Carries the switchgear of an air shower, about 3 kg, in a closed service space that is never wiped and sees no filtered air. Positions are from the plate's middle, x along and y up.

- It goes in through an opening 840 wide and 293 high
- Support: two rails with M6 nuts at x ±380, y ±60
- Device rail, 440 long: M4 at x -309, -119 and 71, y 0
- Two wiring ducts, 740 x 30: M4 at x 0 and ±330, y ±112
- Control board, 160 x 120, centred at x 260: M3 standoffs at the corners of 140 x 84 and midway along both long sides
- Earth stud M6 at x -380, y 0
- Screws can be reached only from the front
- 120 a year

Nothing wipes or wets this plate, so stainless would be wasted. Galvanised steel DX51D costs less, and its bare zinc gives the earth stud good contact where paint would have to be scraped off.

It is flat, 800 x 270 and 2 mm thick, with 5 mm corners. That passes the opening with 40 and 23 mm to spare, and holds both ducts, the rail and the board. At 3.4 kg it can be fitted out on the bench and lifted in with its devices.

Since nobody can reach behind it, every thread is pressed in. Nine 5.4 mm holes take M4 nuts for rail and ducts, six of 4.2 take the board's standoffs, and one of 6 takes the earth stud.

The four fixing holes are 7 mm for M6, because the rails behind are welded and may lie a little off.

Every hole is laser cut with the outline. At 120 a year no tool would pay.

The part in build123d (millimetres):

```python
"""Mounting plate."""

from build123d import *

PLATE = 2.0
LOOSE = {4: 5, 5: 6, 6: 7}  # clearance holes by thread, where folded or welded pieces have to be lined up
CLINCH_HOLE, STANDOFF_D = {4: 5.4, 6: 8.7}, 4.2
GEAR_PLATE = (800, 270)
GEAR_SCREWS = (760, 120)
RAIL_X = -119
RAIL_SCREWS = (-190, 0, 190)
DUCT_Y = (-112, 112)
DUCT_SCREWS = (-330, 0, 330)
CONTROL_X = 260
CONTROL_POSTS = (140, 84)
EARTH_AT = (-380, 0)
HANDS = (-1, 1)  # the two sides of a middle, along x or y


def corners(along_x, along_y):
    return [Pos(i * along_x / 2, j * along_y / 2) for i in HANDS for j in HANDS]


def holes(places, d, depth):
    with Locations(*places):
        Hole(d / 2, depth)


CONTROL_HOLES = corners(*CONTROL_POSTS) + [Pos(0, s * CONTROL_POSTS[1] / 2) for s in HANDS]
PLATE_THREADS = [Pos(RAIL_X + x, 0) for x in RAIL_SCREWS] + [Pos(x, y) for y in DUCT_Y for x in DUCT_SCREWS]

with BuildPart() as piece:
    with BuildSketch():
        RectangleRounded(*GEAR_PLATE, 5)
    extrude(amount=-PLATE)
    holes(corners(*GEAR_SCREWS), LOOSE[6], PLATE)
    holes(PLATE_THREADS, CLINCH_HOLE[4], PLATE)
    holes([Pos(CONTROL_X, 0) * post for post in CONTROL_HOLES], STANDOFF_D, PLATE)
    holes([Pos(*EARTH_AT)], 6, PLATE)

result = piece.part
```
